Two of these hold the shoulder strap of a 1.2 kg handheld tester, one on each shoulder of its plastic housing, so 10,000 are made a year. The strap ends in a snap hook of 5 mm wire, and each eye must take 40 N straight away from the shoulder. The housing can offer a shallow pocket and one 2.2 mm tapping screw, driven square to the shoulder, with a head 4.2 mm across and 1.8 high. The eye must not turn under load. It is out in the rain and rubs against clothing.

A small loop with a shaped foot, 10,000 times a year, suits zinc die casting. Tumbling takes off the flash and paint keeps the weather out.

The loop is 2.5 mm wire round an opening of about 8 x 10.5 mm. The screw's head leaves 5.2 mm of it free, just enough for the 5 mm hook. Taking the outer bar as simply supported over 13 mm, 40 N gives 40 x 13 / 4 / 1.53 = 85 MPa, against a yield near 200.

The foot is 2 mm thick and tapers from 8.6 mm wide to a round nose. In a pocket of the same outline it cannot turn, so one screw is enough. The loop leans at 60° to the foot, which puts its opening over the 2.4 mm screw hole and lets a driver in. The pull acts 3.3 mm to one side of the screw, and prying raises the screw's load to roughly 100 N.

The part in CadQuery (millimetres):

```python
"""Strap eye."""

import math
import cadquery as cq

CLEAR_D = 2.4
EYE_LOOP = (10.4, 13)
EYE_WIRE = 2.5
EYE_RISE = 60
EYE_T = 2
EYE_SCREW = 1.9
LOOP_R = 3


def eye_foot():
    return (
        cq.Workplane("XY")
        .moveTo(EYE_SCREW + 1.5, -2.6)
        .threePointArc((EYE_SCREW + 3, 0), (EYE_SCREW + 1.5, 2.6))
        .lineTo(0, 4.3)
        .lineTo(0, -4.3)
        .close()
        .extrude(EYE_T)
    )


def eye_loop():
    rise = math.radians(EYE_RISE)
    plane = cq.Plane(
        origin=(0, 0, EYE_T / 2),
        xDir=(math.cos(rise), 0, math.sin(rise)),
        normal=(-math.sin(rise), 0, math.cos(rise)),
    )
    length, half = EYE_LOOP[0], EYE_LOOP[1] / 2
    path = (
        cq.Workplane(plane)
        .moveTo(LOOP_R, -half)
        .lineTo(length - LOOP_R, -half)
        .tangentArcPoint((length, -half + LOOP_R), relative=False)
        .lineTo(length, half - LOOP_R)
        .tangentArcPoint((length - LOOP_R, half), relative=False)
        .lineTo(LOOP_R, half)
        .tangentArcPoint((0, half - LOOP_R), relative=False)
        .lineTo(0, -half + LOOP_R)
        .tangentArcPoint((LOOP_R, -half), relative=False)
        .close()
    )
    start = plane.toWorldCoords((LOOP_R, -half))
    return (
        cq.Workplane(cq.Plane(origin=start, normal=plane.xDir))
        .circle(EYE_WIRE / 2)
        .sweep(path)
    )


def make_strap_eye():
    """A leaning loop on a flat foot; the foot's underside is z = 0."""
    eye = eye_loop().union(eye_foot())

    # flat seat for the screw head
    seat = cq.Workplane("XY", origin=(0, 0, EYE_T)).rect(4, 8.8).extrude(1)
    # wire that hangs below the underside
    below = cq.Workplane("XY").rect(20, 20).extrude(-2)
    screw = cq.Workplane("XY").center(EYE_SCREW, 0).circle(CLEAR_D / 2).extrude(EYE_T)

    return eye.cut(seat).cut(below).cut(screw)


result = make_strap_eye()
```
